Each leg of a heavy camera rig is a hollow square steel tube that needs a closed foot.

1. The tube is 63.5 mm square outside and 54 mm inside, with outer corners rounded to 6 mm. The foot is joined to its lower end.
2. A rubber sole is bonded under the foot and follows its outline.
3. The worst load is 12 kN, spread over the sole.
4. The foot must stay within the tube's outside, and may be up to 10 mm thick.
5. Hot air must be able to leave the tube while the foot is being joined to it.
6. We need 160 a year, painted with the frame.

A flat plate does all of this. It is laser-cut from 6.35 mm S235, 60 mm square with 8 mm corners, and tumbled to take off the sharp edges.

At 60 mm it covers the 54 mm opening, yet stays 1.75 mm inside the tube's faces. That step leaves room for a fillet weld that doesn't stand out.

The load presses with about 12,000 / 3,470 = 3.5 MPa. Treated as a square plate supported round the opening, it sees 0.287 x 3.5 x (54 / 6.35)² = 73 MPa. The 10 mm vent in the middle roughly doubles that locally, to about 145 MPa, still under the steel's yield of 235.

CAD program (FreeCAD, mm):

```python
"""Foot pad."""

import FreeCAD as App
import Part
from FreeCAD import Vector

FOOT_PAD = (60, 6.35)

side, thickness = FOOT_PAD
pad = Part.makeBox(side, side, thickness, Vector(-side / 2, -side / 2, 0))
upright = [e for e in pad.Edges if e.BoundBox.ZLength > thickness / 2]
pad = pad.makeFillet(8, upright)
pad = pad.cut(Part.makeCylinder(5, thickness))  # vents the leg

result = pad
Part.show(result)
```
